A coil spring takes the backlash out of a sextant's fine drive, and this piece houses its outer end and takes its thrust of up to 22 N. The spring is 4.2 mm in outside diameter and 31 mm long as fitted, with 3.2 mm of travel each way, and its inner end rests 15.5 mm inside the drive housing's side face. That face has an M7 x 0.5 thread running 10.1 mm deep into a pocket that must stay free for a moving block; 600 a year, for salt air, fitted by hand.

With the spring's inner end 15.5 mm inside the face and 31 mm of fitted length, its outer seat must lie 15.5 mm outside. That makes a closed tube, turned from brass bar and screwed in from the side.

The bore is 4.5 mm, which guides the 4.2 mm spring along most of its length so that it can't buckle. The end wall is 2.5 mm thick, which brings the barrel to 18 mm outside the housing.

The M7 x 0.5 thread reaches 9 mm in and stops 1.1 mm short of the pocket. The fine pitch keeps metal over the bore: at the thread relief the wall is (6.3 - 4.5)/2 = 0.9 mm, and 22 N over that ring is under 2 MPa. A 7.8 mm body forms the shoulder that sets the depth. The outer edge is rounded for the hand.

The model, in FreeCAD:

```python
"""Spring barrel."""

import FreeCAD as App
import Part
from FreeCAD import Vector

SOCKET_D = 7
BOSS_D = 7.8
BARREL_OUT = 18
BARREL_IN = 9
SPRING_BORE = 4.5
BARREL_END_T = 2.5
FINE, RELIEF = 0.5, 1.5  # pitch of the fine threads and width of thread reliefs

root = SOCKET_D - 1.4 * FINE
floor = BARREL_OUT - BARREL_END_T

boss = Part.makeCylinder(BOSS_D / 2, BARREL_OUT)
boss = boss.makeFillet(0.8, [e for e in boss.Edges if e.BoundBox.ZMin > BARREL_OUT - 0.1])

# male thread, from its relief at the shoulder to its chamfered tip
relief = Part.makeCylinder(root / 2, RELIEF, Vector(0, 0, -RELIEF))
thread = Part.makeCylinder(SOCKET_D / 2, BARREL_IN - RELIEF, Vector(0, 0, -BARREL_IN))
thread = thread.makeChamfer(0.7 * FINE, [e for e in thread.Edges if e.BoundBox.ZMax < -BARREL_IN + 0.1])

bore = Part.makeCylinder(SPRING_BORE / 2, BARREL_IN + floor, Vector(0, 0, -BARREL_IN))

result = boss.fuse(relief).fuse(thread).cut(bore).removeSplitter()
Part.show(result)
```
